Cooling air for a drone's electronics enters under the chin of its nose. Please design the inlet, one piece across both sides. x is measured aft from the wing's leading edge, z from the ground.

The nose is a formed shell in two halves, 1.2 mm thick, and its outline must continue across the inlet. The shell's opening runs back to x = -343, between z = 274 and 321, round the front from flank to flank. A solid nose tip fills the inside back to x = -453, above the opening. A rain baffle starts at x = -335 on each side and shields z = 262 to 316. Fine steel mesh is to be bonded behind every mouth, on a flat face.

The aircraft flies at 75 km/h, through rain as well. Fingers and twigs shouldn't get in easily. Painted white like the nose; 60 a year.

Air should be led to the flanks, where the baffles stand, and not straight into the nose. So I sink a recess round the chin and leave a narrow core standing in the middle. It splits the flow and steers it into mouths in the recess's rear wall.

Recess, mouths and vanes undercut each other in several directions, and no forming tool would release them. I print the piece in ASA, upright and with support, in fine layers because it is visible and painted.

The rear wall is flat and 2 mm thick, with its front at x = -343, so the mesh can be glued on behind. Two vanes, each 2 mm thick, divide the opening on each side into three mouths, each about 7 to 8 mm high; the mesh behind stops fingers and twigs. A rim reaches behind the nose's skin for bonding, while the face in the opening stands flush with the skin. The piece ends at x = -337, 2 mm ahead of the baffles.

The model, in CadQuery:

```python
"""Intake."""

import math
import cadquery as cq

BOND = 0.12
LAND = 0.6  # blunts a feather edge
POD_END = 421
POD_SKIN = 1.2
PUSH_Z = 371
POD = (
    (-468, 4, 374, 384, 2, 2, 379), (-465, 15, 362, 392, 2, 2, 379), (-457, 28, 345, 399, 2, 2.1, 379),
    (-440, 45, 320, 408, 2.1, 2.3, 379), (-415, 62, 288, 417, 2.1, 2.6, 378), (-375, 83, 241, 427, 2.2, 3.2, 377),
    (-340, 96, 221, 433, 2.3, 3.8, 376), (-293, 107, 217, 439, 2.4, 4.4, 375), (-230, 116, 217, 443, 2.6, 4.8, 373),
    (-170, 119, 217, 444, 2.8, 5, 372), (-100, 119, 217, 442, 3, 5, 372), (-30, 119, 217, 435, 3.4, 5, 372),
    (30, 119, 217, 428.5, 4, 5, 372), (150, 117, 217, 428.5, 4, 5, 372), (265, 108, 217, 428.5, 4, 4.5, 372),
    (310, 100, 218, 428.5, 3.6, 4, 372), (356, 86, 231, 428, 3, 3.2, 372), (392, 66, 259, 421, 2.5, 2.6, 372),
    (411, 49, 292, 413, 2.2, 2.2, 371), (POD_END, 38, 333, 409, 2, 2, PUSH_Z))
LEAN, CROWN = 3, 1.5  # of the flanks; draft of the top and the belly
INTAKE_X, INTAKE_Z = -343, (274, 321)
INTAKE_CORE = ((275, 73, 64), (324, 119, 103))  # z, long and wide half axes


def block(x0, x1, y0, y1, z0, z1):
    return cq.Workplane().box(x1 - x0, y1 - y0, z1 - z0, centered=False).translate((x0, y0, z0))


def curve(points):
    return cq.Edge.makeSpline([cq.Vector(*p) for p in points], parameters=list(range(len(points))))


def pairwise(items):
    return zip(items, items[1:])


def running(steps):
    """The running sum of the steps, from 0."""
    run = [0]
    for step in steps:
        run.append(run[-1] + step)
    return run


def step_at(run, s):
    """The index of the step of a running sum that s lies in."""
    return min(max(sum(v <= s for v in run) - 1, 0), len(run) - 2)


def faired(rows, sizes):
    """A curve through the rows that never overshoots them, as a function of 0 to 1; sizes: the columns that measure its length."""
    steps = [math.hypot(b[0] - a[0], max(abs(b[i] - a[i]) for i in sizes)) for a, b in pairwise(rows)]
    rates = [[(v - u) / h for u, v in zip(a, b)] for (a, b), h in zip(pairwise(rows), steps)]
    slopes = [rates[0], *([2 * p * q / (p + q) if p * q > 0 else 0 for p, q in zip(a, b)] for a, b in pairwise(rates)), rates[-1]]
    run = running(steps)

    def row(u):
        k = step_at(run, u * run[-1])
        t, h = (u * run[-1] - run[k]) / steps[k], steps[k]
        return [(1 + 2 * t) * (1 - t) ** 2 * a + t * (1 - t) ** 2 * h * p + t * t * (3 - 2 * t) * b + t * t * (t - 1) * h * q
                for a, b, p, q in zip(rows[k], rows[k + 1], slopes[k], slopes[k + 1])]
    return row


def share_at(rows, x):
    """How far along the rows' curve x lies."""
    row, low, high = faired(rows, (1, 2, 3)), 0, 1
    for _ in range(40):
        low, high = ((low + high) / 2, high) if row((low + high) / 2)[0] < x else (low, (low + high) / 2)
    return low


def flank(row):
    """Points and normals of one side of a section, from the top to the keel."""
    _, half, z0, z1, above, below, mid = row
    out = []
    for high, power, count in ((z1 - mid, above, 7), (z0 - mid, below, 11)):
        fine, lean = [], LEAN * (high < 0)
        for k in range(401):
            cos, sin = abs(math.cos(math.pi / 800 * k)), math.sin(math.pi / 800 * k)
            wide, rise = (v * (cos ** power + sin ** power) ** (-1 / power) for v in (cos, sin))
            y = (half - math.tan(math.radians(lean)) * abs(high) * rise) * wide
            fine.append(complex(y, mid + (high - math.copysign(math.tan(math.radians(CROWN)) * y, high)) * rise))
        run, quarter = running(abs(b - a) for a, b in pairwise(fine)), []
        for k in range(count + 1):
            s = run[-1] * k / count
            i = step_at(run, s)
            step = (fine[i + 1] - fine[i]) / (run[i + 1] - run[i])
            quarter.append((fine[i] + step * (s - run[i]), step / abs(step) * complex(0, -math.copysign(1, high))))
        out += quarter[::-1] if high > 0 else quarter[1:]
    return out


def side_points(rows, x, inset):
    """(y, z) of the starboard side at x, inset square to the skin."""
    row, u = faired(rows, (1, 2, 3)), share_at(rows, x)
    before, after = row(max(u - 0.004, 0)), row(min(u + 0.004, 1))
    points = []
    for (p, n), (a, _), (b, _) in zip(*(flank(r) for r in (row(u), before, after))):
        slope = ((b - a) * n.conjugate()).real / (after[0] - before[0])
        points.append(p - n * inset * min(math.hypot(1, slope), 5))
    return [(0 if k in (0, len(points) - 1) else p.real, p.imag) for k, p in enumerate(points)]


def section(rows, x, inset=0.0):
    """A closed section at x."""
    right = side_points(rows, x, inset)
    left = [(-y, z) for y, z in right]
    return cq.Wire.assembleEdges([curve([(x, y, z) for y, z in points]) for points in (right, left[::-1])])


def hull(rows, x0, x1, inset=0.0, count=12):
    """The smooth body of the rows from x0 to x1."""
    row, u0, u1 = faired(rows, (1, 2, 3)), share_at(rows, x0), share_at(rows, x1)
    stations = [x0, *(row(u0 + (u1 - u0) * k / (count - 1))[0] for k in range(1, count - 1)), x1]
    return cq.Workplane(obj=cq.Solid.makeLoft([section(rows, x, inset) for x in stations]))


LINED = POD_SKIN + BOND
TIP_X = POD[0][0]


def intake_core(grow):
    """The narrow chin that the intake's recess leaves standing."""
    rows = [[a + (b - a) * k / 12 for a, b in zip(*INTAKE_CORE)] for k in range(13)]
    arcs = [[(INTAKE_X + 13 + (long - grow) * math.cos(a), (wide - grow) * math.sin(a), z) for a in map(math.radians, range(90, 271, 4))]
            for z, long, wide in rows]
    wires = [cq.Wire.assembleEdges([curve(arc), cq.Edge.makeLine(cq.Vector(*arc[-1]), cq.Vector(*arc[0]))]) for arc in arcs]
    foot = cq.Solid.extrudeLinear(wires[0], [], cq.Vector(0, 0, -10))
    return cq.Workplane(obj=cq.Solid.makeLoft(wires).fuse(foot))


def intake_slot(grow=0.0):
    front, (z0, z1) = TIP_X + 3, INTAKE_Z
    return (
        cq.Workplane("XZ")
        .center((front + INTAKE_X) / 2, (z0 + z1) / 2)
        .rect(INTAKE_X - front + 2 * grow, z1 - z0 + 2 * grow)
        .extrude(125, both=True)
        .edges("|Y")
        .fillet(6 + grow)
    )


def landed(body):
    """The body with its flat top carried up by a land."""
    top = body.faces(">Z").val()
    return body.union(cq.Workplane(obj=cq.Solid.extrudeLinear(top, cq.Vector(0, 0, LAND))))


def make_intake():
    """The chin's recess, with three mouths on each side between two vanes."""
    (z0, z1), span = INTAKE_Z, (TIP_X + 14, INTAKE_X + 9)
    lined = hull(POD, *span, LINED)

    def recess(grow):
        return block(TIP_X, INTAKE_X + grow, -120, 120, z0 - 2 * grow, z1 + 2).cut(intake_core(grow))

    intake = landed(hull(POD, *span, count=16).intersect(block(TIP_X, INTAKE_X + 6, -120, 120, z0, z1 - 0.3 - LAND)))
    seat = block(TIP_X + 16, INTAKE_X + 7, -121, 121, z0 - 4, z1).cut(lined).cut(intake_slot(-0.3))  # the skin's seat
    intake = intake.cut(seat).cut(recess(0)).cut(hull(POD, *span, LINED + 2).cut(recess(2)))

    lip = landed(lined.intersect(block(TIP_X, INTAKE_X + 6, -120, 120, z0 - 3, z0 - LAND))).cut(intake_core(8))
    intake = intake.union(lip)

    mouths = (
        block(INTAKE_X - 1, INTAKE_X + 4, -120, 120, z0 + 2, z1 - 9)
        .intersect(hull(POD, INTAKE_X - 4, INTAKE_X + 8, LINED + 2.3, count=3))
        .cut(intake_core(-0.5))
    )
    for z in (z0 + 10, z0 + 20):
        mouths = mouths.cut(block(INTAKE_X - 5, INTAKE_X + 5, -120, 120, z - 1, z + 1))
    intake = intake.cut(mouths)

    # the vanes
    vane = (
        cq.Workplane("XY", origin=(0, 0, z0 + 9))
        .polyline([(INTAKE_X + 1, -83), (INTAKE_X + 1, 83), (INTAKE_X - 32, 55), (INTAKE_X - 32, -55)])
        .close()
        .extrude(2)
    )
    vanes = vane.union(vane.translate((0, 0, 10))).cut(intake_core(1))
    return intake.union(vanes)


result = make_intake()
```
